At the mouth of a robot's plastic wire-spool cover, something must hold the wire's conduit and a passing welding hose. The cover's chute has a flat floor with four 5.5 mm holes on a 30 x 30 square, the outer pair 14 mm inside the chute's end; screws enter from below. The mouth is 71 wide, from 11 mm outside one lengthwise row of holes to 30 mm outside the other, and cuts the floor back by 7.5. The wire leaves 23 above the floor, 2 mm inboard of the first row, into an M10 conduit fitting with a 16 mm nut. The hose, 19 mm thick, crosses under the wire outside the mouth in a block clamp, 44 long along the chute, with two M5 screws 32 apart. Allow a 50 N pull from the hose as the arm swings. Output: 400 a year.

Both loads should bypass the thin plastic end of the chute. I use one L of 5 mm S235, 44 mm wide, laser-cut, bent once and powder coated. Its long leg lies on the chute's floor and runs 52 mm out through the mouth. Five millimetres gives an M5 thread one diameter of length, so the cover screws and the clamp screws go straight into the plate without loose nuts. The outer clamp screw's hole ends only 4 mm from where the bend begins, and bending would pull it out of round, so that one is drilled and tapped after bending.

The clamp hangs under the leg with its middle 20 mm outside the chute's end, 34 mm from the nearest cover screws. A 50 N pull there bends the section through those two threads by 1,700 N mm. With 34 mm of width left, that is 12 MPa.

The short leg stands up 37 mm across the wire's path. Its 10.5 mm hole is 23 mm above the floor, in line with the wire, and leaves room for the fitting's nut above the bend.

The model, in FreeCAD:

```python
"""Chute bracket, drawn from the middle of the spool, whose axis is Z. The chute runs along +Y and ends at y = 180; its floor lies at z = -23, and the wire leaves at z = 0."""

import math
import FreeCAD as App
import Part
from FreeCAD import Vector


def grid(us, vs):
    return [(u, v) for v in vs for u in us]


SPOOL_COVER_T = 3
CHUTE_L = 180
CHUTE_DEPTH = 26
CHUTE_SCREWS, CHUTE_OUTLET, CHUTE_FLOOR = grid((-147, -117), (CHUTE_L - 44, CHUTE_L - 14)), -145, SPOOL_COVER_T - CHUTE_DEPTH
CLAMP_SCREWS = grid((-16, 16), (0,))
CHUTE_CLAMP_AT = (-142, CHUTE_L + 20)
CHUTE_CLAMP_SCREWS = [(CHUTE_CLAMP_AT[0] + v, CHUTE_CLAMP_AT[1] + u) for u, v in CLAMP_SCREWS]
CHUTE_SHELF = CHUTE_L + 52

start, top = CHUTE_L - 51, 14
low, high = -154, -110
t, r = 5, 5  # sheet thickness and inner bend radius

# Both arcs of the bend share one centre
bend_y, bend_z = CHUTE_SHELF - t - r, CHUTE_FLOOR + t + r


def at(y, z):
    return Vector(low, y, z)


def bend(radius):
    lean = radius * math.sqrt(0.5)
    return Part.Arc(at(bend_y, bend_z - radius), at(bend_y + lean, bend_z - lean), at(bend_y + radius, bend_z)).toShape()


outline = Part.Wire([
    Part.makeLine(at(start, CHUTE_FLOOR), at(bend_y, CHUTE_FLOOR)),
    bend(r + t),
    Part.makeLine(at(CHUTE_SHELF, bend_z), at(CHUTE_SHELF, top)),
    Part.makeLine(at(CHUTE_SHELF, top), at(CHUTE_SHELF - t, top)),
    Part.makeLine(at(CHUTE_SHELF - t, top), at(CHUTE_SHELF - t, bend_z)),
    bend(r),
    Part.makeLine(at(bend_y, CHUTE_FLOOR + t), at(start, CHUTE_FLOOR + t)),
    Part.makeLine(at(start, CHUTE_FLOOR + t), at(start, CHUTE_FLOOR)),
])
bracket = Part.Face(outline).extrude(Vector(high - low, 0, 0))

# conduit fitting
holes = [Part.makeCylinder(10.5 / 2, t + 2, Vector(CHUTE_OUTLET, CHUTE_SHELF + 1, 0), Vector(0, -1, 0))]
# cover and clamp screws, M5
holes += [Part.makeCylinder(5 / 2, t + 2, Vector(x, y, CHUTE_FLOOR - 1)) for x, y in CHUTE_SCREWS + CHUTE_CLAMP_SCREWS]

result = bracket.cut(holes)
Part.show(result)
```
